- Datum: robot centre at floor level; x toward this basket's end, y across, z up.
- Debris holder of a pool robot: water enters from the floor and leaves through mesh, mostly toward a pump at x = 0. The owner lifts it straight up and out.
- It must hold 1 kg of debris; with about 2 litres of trapped water, lifting takes 30 N.
- Below: a throat 21 by 226 outside, 15.8 by 220.8 inside, centred at x = 77.5, its bevelled top at z = 30.
- Support at z = 180: a bridge edge from x = 49.2 to x = 52.5, behind which the bridge's side rises to z = 196, a tub rim out to x = 128, ledges beyond y = ±155.
- Side room: motor box to x = 52.5; the end wall's inner face runs from x = 93 at z = 30 to x = 120 at z = 176. Ribs on the tub's floor centre the foot: up to z = 38 their faces stand at x = 55.7 and y = ±142.7, and above that they slope back.
- The lid's ribs press down from a plane through x = 128, z = 193.5 that rises 6° toward the pump.
- Woven polypropylene meshes, 0.3 thick, fixed on its inside; a 1.5 mm rubber inlet flap with five 3 mm holes, 50 apart, at x = 63.4.
- Chlorinated water, 40,000 a year.

Polypropylene is the natural choice: it stands chlorine, and the polypropylene meshes weld to it. The frame is injection moulded on a core, and four slides open the windows in its sides.

The body narrows from 64.5 by 292 mm at the seat to 36 by 284 mm at its foot. That follows the end wall, frees the core and makes the basket easy to drop in. Walls are 2.3 mm.

Eight windows, each 60 mm wide, face the pump, where most of the water leaves. The ends and the outer side have windows too. An 8 mm skirt with a flared mouth fits over the floor throat with about 0.3 mm a side, so little debris slips past.

A flat seat rests on the surrounding edges and closes the gap on the pump's side. So that it surely lands, the floor's underside has a recess inside the skirt, whose top at z = 31 stays 1 mm above the throat. That leaves a lip round the inlet, 1.3 mm thick and about 3 mm wide, on which the flap lies. With no gap there, a basket that shrinks 0.3% less than planned comes out nearly 0.5 mm long, stands on the throat, and its seat stays lifted. The skirt's mouth is at z = 22, so it still overlaps the throat by 8 mm. Above the seat a brim slopes with the lid, so the lid's ribs can hold it down. The brim stands out more than 6 mm at both ends, as finger holds. T-shaped pegs hold the flap.

The part in CadQuery (millimetres):

```python
"""Basket."""

import math
import cadquery as cq

TUB_RIM = 180
RIM_X = 128
INTAKE = (70, 85, -110, 110)
FLAP_T = 1.5
PEG_H = 3
INLET_PEGS = [(63.4, y) for y in range(-100, 101, 50)]
LID_HALF = 167
LID_LIP = 204.5
BRIDGE_X = 49
BASKET_H = (30, TUB_RIM)
THROAT_GAP = 1  # recess over the throat's top, so that the seat lands first
BASKET_RIM = 158.5
BASKET_WALL = 2.3
BASKET_FOOT, BASKET_MOUTH, SKIRT = (56.3, 92.4, 142), (53.5, 118, 146), 8
BRIM_EDGE, BRIM_SLOPE, BRIM_WIDE, BRIM_HALF, BRIM_T = (RIM_X, 193.5), 6, 83, 153, (1.9, 3.1)


def outline(corners, radius):
    """A closed sketch through corners (x, y), all rounded by the radius."""
    return cq.Sketch().polygon([*corners, corners[0]]).vertices().fillet(radius)


def oblong(x0, x1, y0, y1, radius):
    return outline([(x0, y0), (x1, y0), (x1, y1), (x0, y1)], radius)


def ruled_loft(sections, plane="XY"):
    """A ruled solid through sections (height, sketch) above a plane."""
    placed = [sketch.moved(cq.Location((0, 0, h))) for h, sketch in sections]
    return cq.Workplane(plane).placeSketch(*placed).loft(ruled=True)


BRIM = cq.Plane(cq.Location((BRIM_EDGE[0], 0, BRIM_EDGE[1]), (0, BRIM_SLOPE, 0)))


def intake(by):
    return oblong(INTAKE[0] - by, INTAKE[1] + by, INTAKE[2] - by, INTAKE[3] + by, 4 + by)


def basket_size(h, by=0):
    """Pump side, outer side and half length of a basket at a height."""
    t = (h - BASKET_H[0]) / (BASKET_H[1] - BASKET_H[0])
    x0, x1, y = (a + (b - a) * t for a, b in zip(BASKET_FOOT, BASKET_MOUTH))
    return x0 + by, x1 - by, y - by


def basket_body(by, h0, h1):
    return ruled_loft([(h, oblong(x0, x1, -y, y, 6 - by)) for h in (h0, h1) for x0, x1, y in [basket_size(h, by)]])


WINDOW_ROWS = ((39, 102), (108, 172))

low, top = BASKET_H
x0, x1, y = basket_size(top, 1)
wall, seat = oblong(x0, x1, -y, y, 5), oblong(BRIDGE_X + 0.8, RIM_X, -BASKET_RIM, BASKET_RIM, 5)
root, brim = oblong(9.5 - BRIM_WIDE, -9, -y, y, 5), oblong(-BRIM_WIDE, 0, -BRIM_HALF, BRIM_HALF, 5)

basket = basket_body(0, low, LID_LIP)
basket = basket.cut(cq.Workplane(BRIM).center(-45, 0).rect(110, 2 * LID_HALF).extrude(20))
# The seat lies on tub, bridge and ledges and shuts off the pump's side
basket = basket.union(
    ruled_loft([(top - 0.05, wall), (top + 0.1, seat), (top + BASKET_WALL - 0.2, seat), (top + BASKET_WALL, wall)])
)
# The brim stands free above it: the basket is lifted by its ends
basket = basket.union(ruled_loft([(-BRIM_T[1], root), (-BRIM_T[0], brim), (0, brim)], BRIM))
basket = basket.cut(basket_body(BASKET_WALL, low + BASKET_WALL, LID_LIP))

dimple = cq.Solid.makeCone(
    3.5,
    3.5 - 1.9 * math.tan(math.radians(10)),
    1.9,
    cq.Vector(basket_size(92)[1] + 1, 0, 92),
    cq.Vector(-1, 0, 0),
)
basket = basket.cut(cq.Workplane(obj=dimple))

lower, upper = WINDOW_ROWS
# eight windows toward the pump
windows = [oblong(y - 30, y + 30, *row, 2) for y in (-99, -33, 33, 99) for row in WINDOW_ROWS]
basket = basket.cut(cq.Workplane("YZ", origin=(50, 0, 0)).placeSketch(*windows).extrude(12))
# two large and two small ones outward, two at each end
windows = []
for s in (-1, 1):
    windows.append(oblong(*sorted((s * 4, s * 129)), *upper, 3))
    windows.append(oblong(*sorted((s * 96, s * 129)), lower[0], lower[1] - 12, 3))
basket = basket.cut(cq.Workplane("YZ", origin=(85, 0, 0)).placeSketch(*windows).extrude(45))
for h0, h1 in WINDOW_ROWS:
    (a0, a1, _), (b0, b1, _) = basket_size(h0, 9.5), basket_size(h1, 9.5)
    window = outline([(a0, h0), (a1, h0), (b1, h1), (b0, h1)], 2)
    basket = basket.cut(cq.Workplane("XZ").placeSketch(window).extrude(150, both=True))

# Inlet, with a flared skirt that fits over the tub's throat and pegs for the flap
underside = cq.Plane(origin=(0, 0, low), xDir=(1, 0, 0), normal=(0, 0, -1))
skirt_end = cq.Workplane("XY", origin=(0, 0, low - SKIRT))
floor = cq.Workplane("XY", origin=(0, 0, low))
basket = (
    basket.union(cq.Workplane(underside).placeSketch(intake(5.3)).extrude(SKIRT, taper=1))
    .cut(skirt_end.placeSketch(intake(3.4)).extrude(SKIRT + THROAT_GAP, taper=1))
    .cut(skirt_end.placeSketch(intake(4.4)).extrude(2, taper=30))
    .cut(floor.placeSketch(intake(0)).extrude(BASKET_WALL))
)

# T-shaped pegs, over which a flap is stretched; a window under each barb frees the mould
half = [(1.2, 0), (1.2, FLAP_T), (2.3, FLAP_T), (2.3, FLAP_T + 0.5), (1.2, PEG_H)]
profile = half + [(-u, v) for u, v in reversed(half)]
for x, y in INLET_PEGS:
    peg = cq.Workplane("YZ", origin=(x - 1, y, low + BASKET_WALL)).polyline(profile).close().extrude(2)
    basket = basket.union(peg)
hook_windows = [(x, y + s * 1.85) for x, y in INLET_PEGS for s in (-1, 1)]
basket = basket.cut(
    cq.Workplane("XY", origin=(0, 0, low)).pushPoints(hook_windows).rect(2.2, 1.3).extrude(BASKET_WALL)
)

result = basket
```
